The flight controller of our survey drone is taller than the body's roof, and its top pokes out. Please design the cap that covers it.

The roof is flat there and 1.2 mm thick, with a window of 55 x 50 mm, corner radius 2 mm. The controller's cube, 38 x 38 mm, stands in the window's centre and rises 11.5 mm above the roof's outer face. It rests on soft foam and must not touch the cap.

The cap is fitted once and never opened. It sees sun, showers and the rotors' wash, and carries no load beyond a careless hand. Each gram counts. One per aircraft, 100 a year.

The cap only has to keep water off and stay clear of a cube on foam. I print it in PA12, paint it and bond it to the roof with sealant, as it never comes off.

The foot is 63 x 58 mm, which gives a bonding face 4 mm wide round the window. A lip of 54.2 x 49.2 mm drops into the window with 0.4 mm of play a side. It is as deep as the roof is thick, so it centres the cap and does not stick out inside.

The cap is 14.5 mm high with a 1.2 mm top, which leaves 1.8 mm over the cube. Its sides lean in by 19°. Even at the top the room inside is about 51 x 46 mm, so the cube has more than 4 mm on every side. Walls of about 1.2 mm keep it light, and the outer edges are rounded by 1 mm.

The model, in CadQuery:

```python
"""Plinth. The cap over the flight controller's cube; its lip sits in the canopy's window."""

import math
import cadquery as cq

WALL = 1.2
PLINTH = (63, 58)
PLINTH_HEIGHT = 14.5
PLINTH_DRAFT = 19
PLINTH_WINDOW = (55, 50)

lean = 2 * math.tan(math.radians(PLINTH_DRAFT))
mouth = [size - 0.8 for size in PLINTH_WINDOW]

lip = cq.Workplane("XY").rect(*mouth).extrude(-WALL).edges("|Z").fillet(2)
cavity = (
    cq.Workplane("XY")
    .workplane(offset=WALL)
    .rect(*(size - (2 + lean) * WALL - 0.2 for size in PLINTH))
    .extrude(PLINTH_HEIGHT - 2 * WALL, taper=PLINTH_DRAFT)
)
opening = (
    cq.Workplane("XY")
    .box(*(size - 2 * WALL for size in mouth), 2 * WALL)
    .edges("|Z")
    .fillet(1)
)

plinth = (
    cq.Workplane("XY")
    .rect(*PLINTH)
    .extrude(PLINTH_HEIGHT, taper=PLINTH_DRAFT)
    .edges("not <Z")
    .fillet(1)
    .union(lip)
    .cut(cavity)
    .cut(opening)
)

result = plinth
```
